In two of a cleaning robot's gearboxes, a gear is needed to carry the drive sideways from the last reduction to the output shaft without changing the speed ratio between output and itself. One design serves both gearboxes: 400,000 a year.

- It turns on a fixed, hardened pin of 2 mm diameter.
- Driver: acetal pinion, module 0.8, 11 teeth, profile shift +0.3, centre 13.2 mm away.
- Driven: acetal gear, module 0.8, 22 teeth, profile shift +0.3, 3.5 mm wide, centre 17.6 mm away.
- Pressure angle 20 degrees.
- It runs between two plastic faces 4 mm apart.
- Output torque 0.055 N m at 1,000 rpm; 0.17 N m for a moment when the brush jams.
- Greased, closed gearbox, with some fine dust.

Both neighbours are acetal, and acetal wears badly on itself, so this gear is PA6, moulded in a wire-cut cavity. The centre distances and equal speed fix it at 22 teeth, with a shift of -0.3 to cancel that of both mates.

A jam puts 170 / 8.8 = 19 N on a tooth. With sharp corners at its root, a tooth would be 1.09 mm thick there and the load's lever would be 1.7 mm, so the form factor would be only 1.09² / (6 x 1.7 x 0.8) = 0.15. That would mean 19 / (3.5 x 0.8 x 0.15) = 45 MPa, about where moist PA6 yields; in normal running it would be about 15 MPa. An idler's teeth bend both ways each turn, so the running figure is the one that matters for life.

Sharp corners are also where such bending starts cracks. The roots therefore have fillets of 0.3 mm radius, which clear the tips of both mates. The weakest section lies part-way up the fillet, 1.14 mm thick with a lever of 1.5 mm. That raises the form factor to 1.14² / (6 x 1.5 x 0.8) = 0.18 and brings the stresses down to about 38 MPa in a jam and 12 MPa in running.

The face is 3.5 mm, as wide as the driven gear, and leaves 0.5 mm of end play in all. The bore is 2.15 mm, which runs free on the pin after the nylon takes up moisture, and one mouth is chamfered to find the pin.

A ring 1.5 mm deep is sunk in one side between hub and rim. It evens out the wall, so the teeth shrink more uniformly.

CAD program (build123d, mm):

```python
"""Idler."""

import functools
import math
from build123d import *

DRAFT = 0.6  # degrees, on walls over 3 deep unless another draft is given; this gear's teeth and bore have none
SHIFT, BACKLASH = 0.3, 0.16  # in modules
MEDIUM = 0.8
IDLER = 22
LAST_FACE = 3.5
ROOT_R = 0.3  # fillets at the roots of the teeth, which bend both ways each turn
GEAR_PIN = 2


def polar(r, angle, about=(0, 0)):
    return (about[0] + r * math.cos(math.radians(angle)), about[1] + r * math.sin(math.radians(angle)))


def upward(face):
    return face if face.normal_at().Z > 0 else Face(Wire([e.reversed() for e in reversed(face.outer_wire().order_edges())]), face.inner_wires())


def disc(r, at=(0, 0)):
    return Face(Wire.make_circle(r, Plane((*at, 0))))


def discs(r, places):
    return [disc(r, at) for at in places]


def outline(*points, r=0):
    """A closed outline through corners (x, y) or (x, y, radius); a list [x, y] is a point on an arc between its neighbours."""
    corners = [p for p in points if not isinstance(p, list)]
    edges = []
    for k, p in enumerate(points):
        if not isinstance(p, list):
            q = points[(k + 1) % len(points)]
            edges.append(Edge.make_three_point_arc(p[:2], q, points[(k + 2) % len(points)][:2]) if isinstance(q, list) else Edge.make_line(p[:2], q[:2]))
    face = Face(Wire(edges))
    for p in corners:
        if radius := p[2] if len(p) > 2 else r:
            face = face.fillet_2d(radius, [face.vertices().sort_by_distance((*p[:2], 0))[0]])
    return upward(face)


def drafted(face, z0, z1, draft=None):
    """The prism of an outline that has its size at z0 and narrows toward z1."""
    draft = (DRAFT if abs(z1 - z0) > 3.001 else 0) if draft is None else draft
    prism = Solid.extrude(face.moved(Pos(0, 0, z0)), (0, 0, z1 - z0))
    sides = [f for f in prism.faces() if abs(f.normal_at().Z) < 0.5]
    return prism.draft(sides, Plane((0, 0, z0), z_dir=(0, 0, z1 - z0)), draft) if draft else prism


def boss(faces, z0, z1, draft=None, on=Plane.XY, mode=Mode.ADD):
    """Extrudes outlines from their root at z0 to z1, with draft."""
    add([drafted(f, z0, z1, draft).moved(on.location) for f in (faces if isinstance(faces, list) else [faces])], mode=mode)


def pocket(faces, z0, z1, draft=None, on=Plane.XY):
    """Cuts outlines from their mouth at z0 to z1, with draft."""
    boss(faces, z0, z1, draft, on, Mode.SUBTRACT)


def holes(d, places, z0, z1, on=Plane.XY):
    pocket(discs(d / 2, places), z0, z1, 0, on)


def ring(r0, r1, at=(0, 0)):
    return Face(disc(r1, at).outer_wire(), [disc(r0, at).outer_wire()])


def spun(*profile, about=(0, 0), start=0, sweep=360):
    """A solid of revolution about an upright axis, from corners (r, z)."""
    return Solid.revolve(outline(*profile).moved(Plane.XZ.location), sweep, Axis.Z).moved(Location((*about, 0), start))


def lead_in(d, places, z, way, size=0.3):
    """Chamfers the mouths of holes that run from z up (way 1) or down (-1)."""
    add([spun((0, z), (d / 2 + size, z), (d / 2 - 0.1, z + way * (size + 0.1)), (0, z + way * (size + 0.1)), about=at) for at in places], mode=Mode.SUBTRACT)


def teeth(module, count, shift=None):
    """An involute spur gear, 20 degrees, with a tooth on +x. Pinions are shifted out and wheels in by the same amount."""
    shift, angle = shift or (SHIFT if count < 17 else -SHIFT), math.radians(20)
    pitch = module * count / 2
    base, top, root = pitch * math.cos(angle), pitch + module * (1 + shift - 0.1 * (count < 17)), pitch - module * (1.3 - shift)
    involute = lambda a: math.tan(a) - a
    half = lambda r: math.degrees((math.pi / 2 + 2 * shift * math.tan(angle) - BACKLASH / 2) / count + involute(angle) - involute(math.acos(min(base / r, 1))))
    low = max(base, root)
    mid, points = (low + top) / 2, []
    for k in range(count):
        a = 360 * k / count
        flank = lambda s: [(*polar(root, a + s * half(low)), ROOT_R)] * (low > root + 0.02) + [polar(low, a + s * half(low)), list(polar(mid, a + s * half(mid))), polar(top, a + s * half(top))]
        points += flank(-1) + flank(1)[::-1]
    return outline(*points)


def plain_gear(bore, shift):
    with BuildPart() as gear:
        boss(teeth(MEDIUM, IDLER, shift), 0, LAST_FACE, 0)
        pocket(ring(3.8, 6), LAST_FACE, 2)
        holes(bore, [(0, 0)], 0, LAST_FACE)
        lead_in(bore, [(0, 0)], 0, 1)
    return gear.part


@functools.cache
def make_idler():
    return plain_gear(GEAR_PIN + 0.15, -SHIFT)


result = make_idler()
```
